Battery and electronics of an outdoor robot are reached through an opening in the body's roof. This part closes it. Datum: the opening's centre, on the roof's top face.

- Opening: 280 x 510, corners of 20 radius.
- Roof: sixteen M5 threads, at x = ±149 with y = ±53, ±158 and ±264, and at x = ±50 with y = ±264.
- Foam gasket, 316 x 546 outside, 3 thick. Spacers of 8 diameter round the screws set it to 2.
- Screws: button heads ISO 7380 M5 x 10, with a patch on the thread that locks and seals it, as the threads go through the roof.
- Deck bearers stand along both sides, with inner faces at x = ±160. Cross members pass over the roof with 20 of height below them, and leave a clear bay from y = -217 to 277.
- The lid must go in and out with this frame in place.
- Rain and dust, IP54. 60 a year.

The lid carries no load beyond the gasket's push, so a flat plate is enough: 2 mm S235, laser-cut and powder coated, 2.7 kg. The laser leaves its outer edges square and sharp. Hands grip them each time the lid comes off, and powder runs thin on a sharp edge, so they are brushed by hand to a 0.3 break on both faces before coating.

It covers the whole gasket, 316 x 546, and leaves 2 mm to each bearer. The holes are 5.5 and run along the middle of the 18 mm rim. They are at most 106 apart, so the sheet presses the foam evenly between them. The spacers stop each screw at the right squeeze.

The lid is longer than the 494 mm bay. Because it has no folded edges, it can be tilted, slid with its front edge under the cross member and laid down. Fitted, with its screw heads, it stands under 7 mm above the roof, well below the 20 available. Corners of 8 radius keep it from catching on the way.

The model, in build123d:

```python
"""Body lid. Its underside lies on z = 0, which is 2 above the roof's top face when fitted; x and y are from the opening's centre."""

from build123d import *

SHEET = 2
EDGE_BREAK = 0.3  # what the brush takes off the outer edges, before coating
OPENING_R = 20
LID = (316, 546)
LID_SCREWS = [(x, y) for x in (-149, -50, 50, 149) for y in (-264, -158, -53, 53, 158, 264) if abs(x) > 50 or abs(y) > 158]
CLEAR = {2: 2.4, 3: 3.4, 4: 4.5, 5: 5.5, 6: 6.6, 8: 9}
SPACER = {4: (4.3, 7), 5: (5.3, 8)}  # in the foam gaskets: the screws clamp through them


def cover_outline(size, screws, opening=None):
    with BuildSketch() as outline:
        RectangleRounded(*size, 8)
        if opening:
            RectangleRounded(*opening, OPENING_R, mode=Mode.SUBTRACT)
        with Locations(*screws):
            Circle((SPACER[5][1] + 0.2 if opening else CLEAR[5]) / 2, mode=Mode.SUBTRACT)
    return outline.sketch


with BuildPart() as lid:
    extrude(cover_outline(LID, LID_SCREWS), SHEET)
    for end in (0, -1):  # both faces; the chamfer runs on from the straight edges round the corners
        chamfer(lid.edges().group_by(Axis.Z)[end].filter_by(GeomType.LINE), EDGE_BREAK)

result = lid.part
```
